Each corner of a robot's shell has a light that people should see from two sides. Design the translucent piece in front of the lamps.

- Shell: 1.2 mm sheet steel, outer corner radius 95 mm, with a slot 15 mm high through the whole quarter circle.
- The outside should be flush with the sheet.
- Below the slot 43 mm of sheet continue. Above it there is sheet at the rear corners but none at the front ones, and one design must serve all four.
- It is fitted from inside the shell, with 0.1 mm allowed for any adhesive.
- Keep outside a radius of 85 mm from the corner's centre; the lamp board stands within.
- Hands and totes may strike it. Dry indoor use, 5 to 40 °C.
- Volume: 1,600 a year.

Because the front corners have no sheet above the slot, the lens can hold on only below. Its section is a step: a strip that fills the slot, and under it a 2 mm lap that reaches about 8 mm down behind the sheet and is bonded there.

The lap's outer radius is 93.7 mm, which is 95 less the sheet and the adhesive. The strip comes out to 95 mm and is flush. At its face it is 14.4 mm high, so it enters the 15 mm slot with play above and below.

A quarter ring would jam if its ends were cut radially. They run parallel to the corner's diagonal instead, 132.1 mm apart, and the lens goes straight in from behind.

Polycarbonate stands knocks better than acrylic. With 1,600 equal pieces a year a mould pays; its core forms the inside of the arc, and the strip's edges taper slightly for release.

The part in CadQuery (millimetres):

```python
"""Corner lens. A quarter ring about the corner's centre, its middle on X; the lap is bonded behind the cover."""

from math import radians, sin
import cadquery as cq

BODY_R = 95
COVER_T = 1.2
LENS_H, LENS_LAP, LENS_WALL, BOND = 15, 8, 2, 0.1
LENS_R = BODY_R - COVER_T - BOND

lap, low, high = LENS_R, -LENS_H / 2 + 0.2, LENS_H / 2 - 0.2
section = [
    (lap - LENS_WALL, low - LENS_LAP + 0.1),
    (lap, low - LENS_LAP + 0.2),
    (lap, low),
    (BODY_R, low + 0.05),
    (BODY_R, high - 0.15),
    (lap - LENS_WALL, high),
]
lens = (
    cq.Workplane("XZ")
    .polyline(section)
    .close()
    .revolve(90, (0, 0), (0, 1))
    .rotate((0, 0, 0), (0, 0, 1), -45)
)

# the ends run along X, so that it goes in from behind
ends = (
    cq.Workplane("YZ")
    .workplane(offset=BODY_R / 2)
    .rect(2 * lap * sin(radians(45)) - 0.4, 4 * LENS_H)
    .extrude(BODY_R)
)

result = lens.intersect(ends)
```
